A toy bug's head has two small eyes on each side, in a contrasting colour to the head. One part supplies both eyes of a side, and a child presses it in from behind.

- Two round holes of 4.32 mm, 8 mm apart, each 2.5 mm long from the inner face to the front.
- Behind each hole the head leaves a round room of 5.1 mm. From 1 mm behind the holes' inner faces, the two rooms are open to each other.
- Once the head is on, the body's nose lies about 7.2 mm behind the holes' inner faces.
- A thumb should seat it with about 25 N; no glue.
- Fingers poking at the eyes must not push them back in.
- The eyes should look domed and stand slightly proud.
- 120,000 a year, in a mould without slides.

Pairing the eyes halves the handling and stops single ones getting lost. The part is ABS, moulded in its own colour, and opens straight along the eyes.

Each eye is a 4.2 mm stud with a dome that stands 0.7 mm proud of the head. It is hollow from behind, to avoid a sink mark on the dome. A shoulder of 4.9 mm stops against the hole's inner face, so the eye cannot come out forwards.

The stud itself has 0.06 mm a side. Three sharp ribs on each one, 0.045 mm larger than the hole, do the gripping. Full interference all round would depend too much on shrinkage and on the thumb.

A 1.1 mm web joins the studs and runs back as a tail to 7.2 mm behind the shoulders. There it meets the body's nose, which takes a poking finger's push. One shoulder has a flat for the gate, so the scar stays clear of the head.

The part in CadQuery (millimetres):

```python
"""Eye pair. The origin is midway between the eyes, z forward; the holes' inner faces lie at z = 5.7."""

import math
import cadquery as cq

CORE_DRAFT = 0.6  # hollow and shoulder, at least, degrees
LEAST_DRAFT = 0.5  # walls that must stay square, degrees
WALL = 1.1
LEAD = 0.3  # lead-in chamfers
FLOAT = 0.1  # half of it sinks the ribs' front ends into the stud
SMALL_EYES = [(8.15, 9.3), (8.15, 1.3)]
SMALL_TUBE = dict(eye=4.2, bezel=5.9, tube=7.3, root=8, seat=5.7, step=7.4, front=8.2, dome=0.8)
EYE_BACK, EYE_WEB, EYE_SHOULDER = 1.2, 4.3, 0.35
EYE_PLAY, EYE_CRUSH, EYE_RIBS, EYE_RIB_L = 0.06, 0.045, 3, 1.2  # only sharp ribs grip, so a thumb seats the pair with 25 N
PAIR_TAIL = -1.5
EYE_PAIR = [(0, way * (SMALL_EYES[0][1] - SMALL_EYES[1][1]) / 2) for way in (1, -1)]
PAIR_GATE = (0, EYE_PAIR[0][1] + SMALL_TUBE["eye"] / 2, SMALL_TUBE["seat"])  # a flat on one shoulder keeps the gate's scar off the head


def lean(length, angle=CORE_DRAFT):
    """What a drafted wall moves over that length."""
    return abs(length) * math.tan(math.radians(angle))


def dome_middle(top, x, y):
    """The middle of the arc that leaves the axis squarely at top and ends at (x, y)."""
    drop = top - y
    radius = (x**2 + drop**2) / (2 * drop)
    half = math.atan2(drop, x)
    return radius * math.sin(half), top - radius * (1 - math.cos(half))


def eye(size):
    """A domed stud, cored from behind, with crush ribs and a shoulder that stops behind the bezel."""
    r, seat, front, dome = size["eye"] / 2, size["seat"], size["front"] - 0.1, size["dome"]
    core, crest = r - 0.95, r + EYE_PLAY + EYE_CRUSH
    top = front + dome
    stud = (
        cq.Workplane("XZ")
        .moveTo(core, front - 0.6)
        .lineTo(core + lean(front), EYE_BACK)
        .lineTo(r + EYE_SHOULDER - lean(front), EYE_BACK)
        .lineTo(r + EYE_SHOULDER, seat)
        .lineTo(r, seat)
        .lineTo(r, front)
        .threePointArc(dome_middle(top, r, front), (0, top))
        .lineTo(0, top - 1.2)
        .threePointArc(dome_middle(top - 1.2, core, front - 0.6), (core, front - 0.6))
        .close()
        .revolve(360, (0, 0, 0), (0, 1, 0))
    )
    rows = [
        cq.Wire.makePolygon([cq.Vector(tip, 0, z), cq.Vector(tip - LEAD, LEAD, z), cq.Vector(tip - LEAD, -LEAD, z)], close=True)
        for z, tip in ((seat, crest), (seat + EYE_RIB_L, crest), (seat + EYE_RIB_L + 2 * LEAD, r - FLOAT / 2))
    ]
    rib = cq.Workplane(obj=cq.Solid.makeLoft(rows, True))
    for i in range(EYE_RIBS):
        stud = stud.union(rib.rotate((0, 0, 0), (0, 0, 1), 180 + i * 360 / EYE_RIBS))
    return stud


eyes = (
    cq.Workplane("YX", origin=(0, 0, EYE_WEB))
    .rect(2 * EYE_PAIR[0][1] - SMALL_TUBE["eye"], WALL)
    .extrude(EYE_WEB - PAIR_TAIL, taper=LEAST_DRAFT)
)
stud = eye(SMALL_TUBE)
for x, y in EYE_PAIR:
    eyes = eyes.union(stud.translate((x, y, 0)))

gate = cq.Plane(origin=PAIR_GATE, xDir=(1, 0, 0), normal=(0, 1, -lean(1, LEAST_DRAFT)))
eyes = eyes.cut(cq.Workplane(gate).rect(20, 20).extrude(5))

result = eyes
```
